This is the sole on which a suction pool cleaner stands and slides over a vinyl liner. It wears, so the owner swaps it by hand.

Heights from the floor; positions from the foot's vertical axis.
- The plate above it has its underside at 17 mm.
- An inlet mouth, 55 × 34.2 mm, hangs from the plate to 15.4 mm high, spanning −11.4 to +43.6 mm fore and aft.
- Two openings pass through the plate, one to each side of the mouth. Each spans −7 to +17 mm fore and aft and reaches from 17.3 to 54.5 mm out sideways. The sole must cover both, or water gets past the inlet.
- Eight cups hang from the plate at a radius of 59 mm, at 22.5° and every 45° on. Each is 12.1 mm across at the top and reaches down to 6.7 mm. Its floor is 1.8 mm thick with a 5.2 mm hole, widening below to 6.2 mm; inside it is 8.5 mm wide.
- Water, 53 L/min, and debris up to 15 mm must reach the inlet from all sides.
- Load: 2.3 N of weight, acting 47 mm off the axis, plus jolts of 17 N.
- Room: a 150 mm circle.
- Chlorinated water and sand; 30,000 a year.

Debris sets the height of the channels: 15.4 mm for a 15 mm piece, which leaves a 1.6 mm roof under the plate. They are 18 mm wide at the roof, and four of them cross to give eight mouths and an open middle.

The sole covers the two openings beside the inlet mouth, all but a slit at each. Its hole for the mouth has 0.3 mm of play a side and ends 17.38 mm out, while the openings start at 17.31 mm. The slits are 0.07 × 24 mm, 3.4 mm² together, which is little beside the mouth's bore of 52 × 31 mm. To close them, the play must come down to 0.1 mm: the hole then ends at 17.18 mm, and still covers when the sole shifts by the studs' 0.1 mm. The soft roof gives if it rubs on the mouth.

The octagon is 130 mm across flats. Its flat sole ends 63 mm from the axis, so the weight at 47 mm can't tip the cleaner.

Polyurethane of 90 Shore A, injection moulded, resists sand and spares the liner. It is also soft enough for moulded studs to replace screws. Each stud is 5 mm thick with a 5.9 mm head that squeezes through the 5.2 mm hole and catches by 0.35 mm all round, with 0.3 mm of end play. The heads are stripped out of the mould in the same way.

The treads are hollow from above with walls of about 2.5 mm. That makes room for the cups and avoids thick lumps that would cool slowly and sink.

CAD program (CadQuery, mm):

```python
"""Foot pad."""

import math
import cadquery as cq

WALL = 2.5
DRAFT = 0.6
NECK_Z = 19.5
PLATE_Z = NECK_Z - WALL
INLET_HEEL, INLET_TOE, INLET_HALF = -10, 42, 15.5  # the duct from the floor to the valve, at its mouth
DUCT_LIP = 1.6
DUCT_LEAN = 7
PAD_AF, PAD_WALL, PAD_CHAMFER, PAD_OPEN_R = 130, 2.5, 2, 48.5
CHANNEL_W, CHANNEL_H = 18, 15.4
STUD_AT = 59
STUD_D = 5
STUD_HEAD_D = 5.9
STUD_HEAD_L = 3.5
STUD_END_PLAY = 0.3
CUP_DEPTH = 11


def tan(angle):
    return math.tan(math.radians(angle))


def octagon(across_flats):
    corner_r = across_flats / 2 / math.cos(math.radians(22.5))
    return cq.Sketch().regularPolygon(corner_r, 8, 22.5)


def duct_section(z, wall=0.0):
    """The inlet duct at a height, so far outside its bore."""
    rise = z - CHANNEL_H
    heel, toe = INLET_HEEL + rise * tan(DUCT_LEAN) - wall, INLET_TOE - rise * tan(DRAFT) + wall
    outline = (
        cq.Sketch()
        .rect(toe - heel, 2 * (INLET_HALF - rise * tan(DRAFT) + wall))
        .vertices()
        .fillet(1 + wall / 2)
    )
    return cq.Workplane("XY", origin=((heel + toe) / 2, 0, z)).placeSketch(outline)


def pad_channels():
    """The channels between the treads of the foot pad, the open middle where they meet, and the hole for the duct's mouth."""
    channels = cq.Workplane(obj=cq.Solid.makeCone(PAD_OPEN_R + CHANNEL_H * tan(3), PAD_OPEN_R, CHANNEL_H))
    top = CHANNEL_W / 2
    bottom = top + CHANNEL_H * tan(4)
    channel = (
        cq.Workplane("XZ")
        .polyline([(-bottom, 0), (bottom, 0), (top, CHANNEL_H), (-top, CHANNEL_H)])
        .close()
        .extrude(PAD_AF, both=True)
    )
    for k in range(4):
        channels = channels.union(channel.rotate((0, 0, 0), (0, 0, 1), 45 * k))
    mouth = duct_section(PLATE_Z, DUCT_LIP + 0.3).extrude(CHANNEL_H - PLATE_Z, taper=-3)
    return channels.union(mouth)


def make_foot_pad():
    """Eight-sided sole with a tall channel to each side"""
    seat = NECK_Z - CUP_DEPTH + STUD_END_PLAY
    pad = (
        cq.Workplane("XY")
        .placeSketch(octagon(PAD_AF + 2 * PLATE_Z * tan(1)).vertices().fillet(9))
        .extrude(PLATE_Z, taper=1)
        .faces("<Z")
        .edges()
        .chamfer(PAD_CHAMFER)
        .cut(pad_channels())
    )

    # The eight treads are hollow from above
    hollows = octagon(PAD_AF - 2 * PAD_WALL + 0.6).circle(PAD_OPEN_R + PAD_WALL, mode="s")
    for k in range(4):
        hollows = hollows.rect(PAD_AF, CHANNEL_W + 2 * PAD_WALL, 45 * k, mode="s")
    hollows = hollows.vertices().fillet(2)
    pad = pad.cut(
        cq.Workplane("XY", origin=(0, 0, PLATE_Z))
        .placeSketch(hollows)
        .extrude(PAD_WALL - PLATE_Z, taper=2)
    )

    # A barbed stud stands in each
    stud = (
        cq.Workplane("XZ")
        .polyline([
            (0, PAD_WALL),
            (STUD_D / 2, PAD_WALL),
            (STUD_D / 2, seat),
            (STUD_HEAD_D / 2, seat),
            (STUD_D / 2 - 0.5, seat + STUD_HEAD_L),
            (0, seat + STUD_HEAD_L),
        ])
        .close()
        .revolve(360, (0, 0, 0), (0, 1, 0))
        .val()
    )
    studs = cq.Workplane("XY").polarArray(STUD_AT, 22.5, 360, 8).eachpoint(lambda loc: stud.moved(loc))
    return pad.union(studs)


result = make_foot_pad()
```
